Please design a pinion for the third stage of a miniature gearbox, 3,000 a year. Zero is the pinion's lower end, heights upward.

It turns in two bronze inserts with 2.00 mm bores. The lower one runs from -0.1 (blind end) to 1.9, the upper from 5.75 to 7.75 (blind end); their open faces also take end thrust. The pinion drives a 35-tooth wheel, module 0.4, shift -0.4, 9 mm away, at 3.45 to 5.65. It is driven by its own wheel, whose soft steel hub lies at 2.05 to 3.25. That hub has a broached socket with ten tooth-shaped slots, 4.24 mm across, and is pressed on from below.

Stall torque is 0.22 N m. The pinion's teeth are pushed with 111 N, and its wheel with 32 N the other way at height -0.45. It turns at up to 940 rpm in grease.

Module 0.4 at 9 mm centres gives ten teeth. So few would be undercut, hence the 0.4-module outward shift, which matches the mating wheel.

I make it solid, with a journal at each end, so the teeth sit between two supports. The upper journal takes at most 0.62 x 111 + 0.23 x 32 = 76 N. At its shoulder that is 76 N x 0.98 mm / 0.776 mm³ = 96 MPa, which is low. Both journals are 1.992 mm, ground in one holding after case-hardening, and run with 0.008 mm play. Collars 2.9 mm across and 0.1 mm high take the thrust, so the teeth never rub on the bronze.

For the wheel's seat I let the teeth run on and turn their tips down to 4.3 mm over 1.2 mm. They bite 0.03 mm a side into the soft socket and carry the torque by shape. The full-height teeth above form the shoulder. Overall length is 7.65 mm.

CAD program (CadQuery, mm):

```python
"""Rear pinion. Solid with its two journals, which run in two bronze inserts and so keep its teeth square."""

import math
import cadquery as cq

DECK_Z = 14.9
FACE_GAP = 0.2
PRESSURE_ANGLE, THINNING = 20, 0.02  # a tooth is thinned by this share of its module, and a mesh has both gears' thinning as backlash


class Gear:
    def __init__(self, module, teeth, shift, thinning=THINNING):
        self.module, self.teeth, self.shift, self.thinning = module, teeth, shift, thinning


REAR_PINION = Gear(0.4, 10, 0.4)
REAR_WHEEL_T = 1
OUTPUT_GEAR_T = 3
END_PLAY = 0.05
PIN_BORE = 2
PIN_PLAY = 0.008
PIN_CHAMFER = 0.15
INSERT_H = 2
THRUST_D, THRUST_H = 2.9, 0.1
CUP_ROOF = 1.2
REAR_STUB = (4.3, 3.4)
UPPER_BEARING_Z = 21.9


def pitch_r(gear):
    return gear.module * gear.teeth / 2


def tip_r(gear):
    return pitch_r(gear) + gear.module * (1 + gear.shift)


def root_r(gear):
    return pitch_r(gear) - gear.module * (1.25 - gear.shift)


def polar(r, degrees, x=0):
    return x + r * math.cos(math.radians(degrees)), r * math.sin(math.radians(degrees))


REAR_WHEEL_Z = DECK_Z + FACE_GAP
OUTPUT_GEAR_Z = REAR_WHEEL_Z + REAR_WHEEL_T + FACE_GAP
OUTPUT_GEAR_TOP = OUTPUT_GEAR_Z + OUTPUT_GEAR_T
CEILING_Z = UPPER_BEARING_Z
INSERT_Z = CEILING_Z - THRUST_H
INSERT_TOP = INSERT_Z + INSERT_H
GEAR_TOP = INSERT_Z - END_PLAY
CUP_TOP = OUTPUT_GEAR_TOP
PIN_D = PIN_BORE - PIN_PLAY
PIN_TOP = INSERT_TOP - THRUST_H


def half_tooth(gear, r):
    """Half the angle that an involute tooth takes up at radius r."""
    pressure = math.radians(PRESSURE_ANGLE)
    at_r = math.acos(min(pitch_r(gear) * math.cos(pressure) / r, 1))
    thickness = gear.module * (math.pi / 2 + 2 * gear.shift * math.tan(pressure) - gear.thinning)
    return math.degrees(thickness / (2 * pitch_r(gear)) + math.tan(pressure) - pressure - math.tan(at_r) + at_r)


def toothed_outline(gear, tip, z):
    """Involute teeth out to radius tip, the first on +X, each flank in two arcs."""
    root = root_r(gear)
    foot = pitch_r(gear) * math.cos(math.radians(PRESSURE_ANGLE))
    radii, pitch = [foot + (tip - foot) * (k / 4) ** 1.5 for k in range(5)], 360 / gear.teeth
    outline = cq.Workplane("XY", origin=(0, 0, z)).moveTo(*polar(root, -half_tooth(gear, root)))
    for k in range(gear.teeth):
        rising, falling = [[polar(r, k * pitch + side * half_tooth(gear, r)) for r in radii] for side in (-1, 1)]
        outline = (
            outline.lineTo(*rising[0])
            .threePointArc(rising[1], rising[2])
            .threePointArc(rising[3], rising[4])
            .threePointArc(polar(tip, k * pitch), falling[4])
            .threePointArc(falling[3], falling[2])
            .threePointArc(falling[1], falling[0])
            .lineTo(*polar(root, k * pitch + half_tooth(gear, root)))
            .threePointArc(polar(root, (k + 0.5) * pitch), polar(root, (k + 1) * pitch - half_tooth(gear, root)))
        )
    return outline.close()


def stepped_pinion(gear, steps):
    """Steps of (diameter, length) from below, toothed where they stand over the root."""
    pinion = cq.Workplane("XY")
    z = 0
    for d, length in steps:
        if d / 2 > root_r(gear):
            outline = toothed_outline(gear, d / 2, z)
        else:
            outline = cq.Workplane("XY", origin=(0, 0, z)).circle(d / 2)
        pinion = pinion.union(outline.extrude(length))
        z += length
    return pinion


REAR_PINION_STEPS = [(PIN_D, PIN_TOP - GEAR_TOP), (THRUST_D, THRUST_H), (REAR_STUB[0], CUP_ROOF),
                     (2 * tip_r(REAR_PINION), GEAR_TOP - THRUST_H - CUP_TOP), (THRUST_D, THRUST_H), (PIN_D, PIN_TOP - GEAR_TOP)]

result = stepped_pinion(REAR_PINION, REAR_PINION_STEPS).faces("<Z or >Z").edges().chamfer(PIN_CHAMFER)
```
